- Job: the underside of a tracked robot's welded aluminium hull. It leaves a large opening for service and gives the bottom cover a flat face to seal and screw to.
- Datum: middle of the hull, x across, y along.
- Hull walls: inner faces at x = ±134. The sloping nose and tail sheets meet the floor at y = ±369.
- Four motor boxes outside the walls, centred at y = ±181 and 104 long, need their undersides closed out to x = ±224.
- Equipment trays, 214 wide and 124 long, centred at y = ±284, must pass straight up from below.
- Cover screws, M4: x = ±123 at y = 0, ±113, ±226, ±339; and x = ±45 at y = ±359.
- Load: the robot with its payload, 64 kg, may ground on the cover (628 N).
- Rain and puddles; the cover comes off often.
- 40 a year.

The part has to be a floor, a sealing face and a row of nuts at once. I cut it from one 6 mm sheet of 5052-H32, which welds well to the hull. In 6 mm an M4 thread has more than eight turns; 3 mm sheet would give four, too few for screws that are undone often. The threads are tapped after welding, so that heat can't spoil them.

The opening is 217 x 700 mm. That passes the 214 mm trays with 1.5 mm a side, and their far ends at y = 346 with 4 mm to spare. It leaves bars 25.5 mm wide along the sides and 19 mm at the ends, with the screws well inside both edges. The corners have 6 mm radii.

Two cross-wings, 448 mm wide and 104 long, close all four motor boxes. As they belong to the same sheet, the sealing face has no joint in it.

CAD program (OpenSCAD, mm):

```openscad
// Floor frame.

$fn = 96;

SHEET = 3;
HULL_W = 274;
HULL_L = 830;
HULL_X = HULL_W / 2;
HULL_Y = HULL_L / 2;
BEVEL = 30;
BEVEL_RUN = 44.5;
DECK_Y = HULL_Y - BEVEL_RUN;
WALL_X = HULL_X - SHEET;
FLOOR_T = 6;
HATCH_W = 217;
HATCH_L = 700;
FLOOR_Y = DECK_Y - SHEET * sin(BEVEL);
BOX_Y = 181;
BOX_L = 104;
FRAME_T = 8;
COVER_SCREWS = concat(
    [for (side = [1, -1], k = [-3:3]) [side * 123, k * 113]],
    [for (side = [1, -1], end = [1, -1]) [side * 45, end * 359]]
);
PLATE_X = 232;  // inner face of the side plate, outside the motor boxes; a frame FRAME_T thick lies between it and the wings

module rounded_rectangle(w, l, r) {
    offset(r = r)
        square([w - 2 * r, l - 2 * r], center = true);
}

module floor_frame() {
    linear_extrude(height = FLOOR_T)
        difference() {
            union() {
                square([2 * WALL_X, 2 * FLOOR_Y], center = true);
                for (end = [1, -1])
                    translate([0, end * BOX_Y])
                        square([2 * (PLATE_X - FRAME_T), BOX_L], center = true);
            }
            rounded_rectangle(HATCH_W, HATCH_L, 6);
            for (p = COVER_SCREWS)
                translate(p)
                    circle(d = 4);  // M4
        }
}

floor_frame();
```
